This is the foot of a single-cylinder hand truck: the cylinder stands on it and the axle hangs from it. Datum is the ground, the mid-plane, and the centre line of the two uprights.

- The uprights are 25.4 mm round tubes that stand on the ground, with inner faces 127 mm from the mid-plane.
- The cylinder is up to 228 mm in diameter, with its axis 222 mm in front of the uprights. It weighs 667 N and is walked on from the front.
- A 25.4 mm axle tube crosses the truck 95 mm behind the uprights, 127 mm up.
- The wheels start 163 mm from the mid-plane.
- Nothing may reach further forward than 350 mm.

The truck is also hoisted, with this part carrying the cylinder, so keep a factor of 3 on yield. Wet yards are possible. One per truck, 500 a year, without press dies.

Floor, sides and axle ears can all come from one blank, so I cut it by laser from 5 mm S235 and fold up both sides on the brake. The sides fit between the uprights and leave 244 mm clear, 8 mm each side of the largest cylinder.

As a simple beam loaded along its middle, the 194 mm of folded floor under the largest cylinder sees 667 × 244 / 4 / 808 mm³ = 50 MPa. The sides are 169 mm high at the uprights and slope down to 20 mm at the front. The floor ends at 312 mm, so a 228 mm cylinder overhangs by 24 mm, with its axis 90 mm inside the edge.

Each side touches its round upright only along a line. A 108 × 6 mm slot on that line lets the weld reach it from inside. The ears run to a 42 mm radius round the axle, with holes 0.5 mm over the tube. Reliefs free the ends of the bends. The edges are brushed by hand, as the piece is too large to tumble.

CAD program (FreeCAD, mm):

```python
"""Cylinder support."""

import FreeCAD as App
import Part
from FreeCAD import Vector
from math import asin, atan2, cos, hypot, pi, sin

PLATE = 5
FIT = 0.5  # of the axle tube in its laser-cut holes, before welding
BRAKE_R = 5
CLEAR_W = 244
TOE_X, HEEL_X, FLOOR_CORNER_R = 312, 3, 4
FOLD_FROM, FOLD_TO, RELIEF = 8, 302, 3
SIDE_KNEE_X, SIDE_NOSE_Z, SIDE_HEEL_X = 118, 20, -20
AXLE_EAR_R = 42
WELD_SLOT_Z, WELD_SLOT_L, WELD_SLOT_W = 94, 108, 6
SUPPORT_Y = CLEAR_W / 2 + PLATE
FOLD_Z = BRAKE_R + PLATE
FLOOR_Y = SUPPORT_Y - FOLD_Z
TUBE_D = 25.4
TUBE_R = TUBE_D / 2
WHEEL_R = 127
AXLE_X = -95


def corners(plate, *points):
    """Selects the side's edges across the plate that stand at the points."""
    y = -(CLEAR_W + PLATE) / 2
    return [
        min(plate.Edges, key=lambda edge: edge.CenterOfMass.distanceToPoint(Vector(x, y, z)))
        for x, z in points
    ]


def weld_slot():
    """The upright slot through the side, as a solid to cut."""
    y = -CLEAR_W / 2
    r = WELD_SLOT_W / 2
    low = WELD_SLOT_Z - WELD_SLOT_L / 2 + r
    high = WELD_SLOT_Z + WELD_SLOT_L / 2 - r
    outline = [
        Part.Arc(Vector(-r, y, high), Vector(0, y, high + r), Vector(r, y, high)),
        Part.LineSegment(Vector(r, y, high), Vector(r, y, low)),
        Part.Arc(Vector(r, y, low), Vector(0, y, low - r), Vector(-r, y, low)),
        Part.LineSegment(Vector(-r, y, low), Vector(-r, y, high)),
    ]
    wire = Part.Wire([curve.toShape() for curve in outline])
    return Part.Face(wire).extrude(Vector(0, -PLATE, 0))


def support_side():
    """One side of the support above its bend: sloping nose, axle ear and weld slot."""
    heel_z = FOLD_Z + RELIEF
    dx, dz = SIDE_HEEL_X - AXLE_X, heel_z - WHEEL_R
    angle = atan2(dz, dx) + asin(AXLE_EAR_R / hypot(dx, dz)) - pi / 2
    touch = (AXLE_X + AXLE_EAR_R * cos(angle), WHEEL_R + AXLE_EAR_R * sin(angle))
    top = WHEEL_R + AXLE_EAR_R
    y = -CLEAR_W / 2
    points = [
        Vector(x, y, z)
        for x, z in (
            touch,
            (SIDE_HEEL_X, heel_z),
            (FOLD_FROM, heel_z),
            (FOLD_FROM, FOLD_Z),
            (FOLD_TO, FOLD_Z),
            (FOLD_TO, SIDE_NOSE_Z),
            (SIDE_KNEE_X, top),
            (AXLE_X, top),
        )
    ]
    ear = Part.Arc(points[-1], Vector(AXLE_X - AXLE_EAR_R, y, WHEEL_R), points[0])
    outline = Part.Wire(Part.makePolygon(points).Edges + [ear.toShape()])
    plate = Part.Face(outline).extrude(Vector(0, -PLATE, 0))
    plate = plate.makeFillet(
        PLATE,
        corners(plate, (SIDE_HEEL_X, heel_z), (FOLD_TO, SIDE_NOSE_Z), (SIDE_KNEE_X, top)),
    )
    axle_hole = Part.makeCylinder(
        TUBE_R + FIT / 2,
        PLATE,
        Vector(AXLE_X, y, WHEEL_R - FIT / 2),  # the ear lies on the axle tube
        Vector(0, -1, 0),
    )
    return plate.cut(axle_hole).cut(weld_slot())


def support_floor():
    """The floor between the bends; its ends stand out past them."""
    width = 2 * (FLOOR_Y - RELIEF)
    floor = Part.makeBox(TOE_X - HEEL_X, width, PLATE, Vector(HEEL_X, -width / 2, 0))
    upright = [e for e in floor.Edges if abs(e.Vertexes[0].Z - e.Vertexes[1].Z) > PLATE / 2]
    return floor.makeFillet(FLOOR_CORNER_R, upright)


def bend(hand, r):
    """Quarter arc of a bend's section, on the +y (1) or -y (-1) hand."""
    return Part.Arc(
        Vector(FOLD_FROM, hand * (FLOOR_Y + r), FOLD_Z),
        Vector(FOLD_FROM, hand * (FLOOR_Y + r * cos(pi / 4)), FOLD_Z - r * sin(pi / 4)),
        Vector(FOLD_FROM, hand * FLOOR_Y, FOLD_Z - r),
    )


def line(y1, z1, y2, z2):
    """Straight piece of the fold's section."""
    return Part.LineSegment(Vector(FOLD_FROM, y1, z1), Vector(FOLD_FROM, y2, z2))


section = [
    bend(1, FOLD_Z),
    line(FLOOR_Y, 0, -FLOOR_Y, 0),
    bend(-1, FOLD_Z),
    line(-SUPPORT_Y, FOLD_Z, -CLEAR_W / 2, FOLD_Z),
    bend(-1, BRAKE_R),
    line(-FLOOR_Y, PLATE, FLOOR_Y, PLATE),
    bend(1, BRAKE_R),
    line(CLEAR_W / 2, FOLD_Z, SUPPORT_Y, FOLD_Z),
]
fold = Part.Face(Part.Wire([curve.toShape() for curve in section])).extrude(
    Vector(FOLD_TO - FOLD_FROM, 0, 0)
)

side = support_side()
other_side = side.mirror(Vector(0, 0, 0), Vector(0, 1, 0))
support = fold.fuse(support_floor()).fuse(side).fuse(other_side).removeSplitter()

result = support
Part.show(result)
```
